A spring-loaded vacuum nozzle carries screws to the work. This part closes the lower end of the nozzle's housing, guides the nozzle and stops it at the bottom of its stroke. Depths are measured down from the housing's shoulder.
- Housing: aluminium, with a 10 mm long M16 x 1 stud below a shoulder 23 mm across.
- Nozzle: stainless tube, 7.95 mm across, with a 9.95 mm collar. The collar must stop at 14 mm; the tip is then at 48 mm.
- The work pushes the nozzle back by up to 6 mm. Even then it must reach the bottom of a recess 10 mm wide and 15 mm deep, so this part must end above 27 mm.
- The spring holds the collar down with about 8 N. If the nozzle catches as the head rises, the pull can reach 340 N.
- One stroke every 5 seconds.
- Taken off and refitted at every bit change.
- 300 a year.

The nozzle slides in this nut about 8 × 3,600/5 = 5,760 times in a shift, and the thread is undone at every bit change. Stainless 303 machines freely and needs only passivating, but its wear against the stainless tube has to be tested.

The nut seats on the housing's shoulder, so its depth is repeated each time it is refitted. Its inner floor is 14 mm down, where the collar has to stop. Below that floor a guide 6 mm long and 8.1 mm in bore leaves the tube 0.075 mm each side. The nut ends at 20 mm, so with the nozzle pushed back 48 - 6 - 20 = 22 mm of tube is free for a 15 mm recess.

A caught nozzle puts 340 N on the ring between 8.1 and 9.95 mm, 340/26 ≈ 13 MPa.

The outside is 20 mm, 2 mm of wall over the thread, and tapers to 11 mm at the lower end. Smooth and round, it would give the fingers little to turn it by at a bit change, so the 15 mm long cylinder above the taper has a straight knurl of 0.8 mm pitch. Its grooves are 0.3 mm deep and leave 1.7 mm of wall over the thread. The knurl is rolled while the bar is still solid, on a diameter of about 19.8 mm, because rolling raises the crests to 20 mm. The nut is bored and threaded from bright bar, then the cone is turned.

The model, in CadQuery:

```python
"""Cap nut. z = 0 is its lower end and z runs up, so the housing's shoulder is at z = 20.

BODY_Z and CAP_NUT_Z are the heights of the stud's and the nut's lower ends in the whole machine.
"""

import cadquery as cq

FINE_PITCH = 1
BODY_Z = 378
BODY_STEPS = (10, 19, 32)
CAP_THREAD = 16
CAP_NUT_Z, CAP_NUT_D, CAP_NUT_CONE = 368, 20, 6
KNURL_GROOVES, KNURL_DEPTH = 78, 0.3  # straight, 0.8 pitch
NOZZLE_D = 8

top, mouth, core = BODY_Z + BODY_STEPS[0] - CAP_NUT_Z, NOZZLE_D + 0.1, CAP_THREAD - FINE_PITCH
run_out = top - BODY_STEPS[0] - 1.5 * FINE_PITCH

result = (
    cq.Workplane("XZ")
    .moveTo((NOZZLE_D + 3) / 2, 0)
    .lineTo(CAP_NUT_D / 2, CAP_NUT_CONE - 1)
    .lineTo(CAP_NUT_D / 2, top)
    .lineTo(CAP_THREAD / 2, top)
    .lineTo(CAP_THREAD / 2, run_out)
    .lineTo(core / 2, run_out)
    .lineTo(core / 2, CAP_NUT_CONE)
    .lineTo(mouth / 2, CAP_NUT_CONE)
    .lineTo(mouth / 2, 0)
    .close()
    .revolve(360, (0, 0, 0), (0, 1, 0))
    # The knurl: the corners of small squares cut 90 degree grooves, which run out on the cone
    .faces(">Z")
    .workplane()
    .polarArray(CAP_NUT_D / 2, 0, 360, KNURL_GROOVES)
    .polygon(4, 2 * KNURL_DEPTH)
    .cutBlind(-top)
)
```
